In a drone's direct-drive motor, one fixed part carries both the stator and the shaft's bearings. Heights are from the base's top face.

The base has a 25 mm register, 2 mm deep, with a 19.5 mm hole through its floor, and four clearance holes for M3 screws on a 30 mm circle, put in from below. The stator has a 35 mm bore, is 18 mm long, and starts at 3.5 mm; its coils need the space beyond 19 mm radius. Two 6900 bearings (10 x 22 x 6) with a 10.5 mm spacer between them fill -1.9 to 20.6 mm. A 13 mm rotor nose enters from above, and the rotor's underside passes at 22.5 mm.

The air gap between stator and magnets is only 0.4 mm. The rotor pulls up with 103 N through the bearings; peak torque is 3.4 N m. Make 800 a year.

A 0.4 mm air gap leaves no room for stacked errors. Spigot, bearing bore and stator seat are therefore turned in one chucking, from 6061-T6 bar, which also leads the stator's heat down to the base.

Lift is taken by a lip above the upper bearing, 1.2 mm thick with a 19.5 mm hole for the nose. It is sheared over π x 22 x 1.2 = 83 mm², so 103 N gives 1.2 MPa. The bore is 21.994 mm for a light press.

The stator is bonded on a 34.94 mm seat. Peak torque puts only 0.1 MPa on the glue. A foot, 37 mm across and 3.5 mm thick, sets its height and stays inside the coils. Four M3 threads, 7 mm deep, run through the foot into the barrel's 6.5 mm wall. The top stops at 21.8 mm, 0.7 mm under the rotor.

CAD program (OpenSCAD, mm):

```openscad
// Stator carrier. The base's top face, from which the brief counts heights, lies at z = 11.

$fn = 96;

SEAT_GLUE = 0.06;
REGISTER_PLAY = 0.05;
HOUSING_PRESS = 0.006;
TAP_RUN = 1.5;
BASE_TOP = 11;
DECK_HOLE = 19.5;
REGISTER_D = 25;
CARRIER_PCD = 30;
BEARING_D = 22;
CARRIER_FOOT = 37;
CARRIER_TOP = 32.8;
STATOR_BORE = 35;
STATOR_Z = 14.5;
eps = 0.01;

// A blind thread that runs up from z = 0, with the drilled run-out beyond it.
module tapped(d, core, depth) {
    translate([0, 0, -eps]) cylinder(d = d, h = depth + eps);
    cylinder(d = core, h = depth + TAP_RUN);
}

CARRIER_TAP = 7;
CARRIER_LIP = 1.2;
CARRIER_SPIGOT = 1.7;

seat = (STATOR_BORE - SEAT_GLUE) / 2;
bore = (BEARING_D - HOUSING_PRESS) / 2;
spigot = (REGISTER_D - REGISTER_PLAY) / 2;
low = BASE_TOP - CARRIER_SPIGOT;
lip = CARRIER_TOP - CARRIER_LIP;

difference() {
    rotate_extrude()
        polygon([
            [bore + 0.3, low],
            [spigot - 0.3, low],
            [spigot, low + 0.3],
            [spigot, BASE_TOP],
            [CARRIER_FOOT / 2, BASE_TOP],
            [CARRIER_FOOT / 2, STATOR_Z],
            [seat, STATOR_Z],
            [seat, CARRIER_TOP - 0.5],
            [seat - 0.5, CARRIER_TOP],
            [DECK_HOLE / 2, CARRIER_TOP],
            [DECK_HOLE / 2, lip],
            [bore, lip],
            [bore, low + 0.3]
        ]);

    for (a = [45 : 90 : 315])
        rotate([0, 0, a])
            translate([CARRIER_PCD / 2, 0, BASE_TOP])
                tapped(3, 2.5, CARRIER_TAP);
}
```
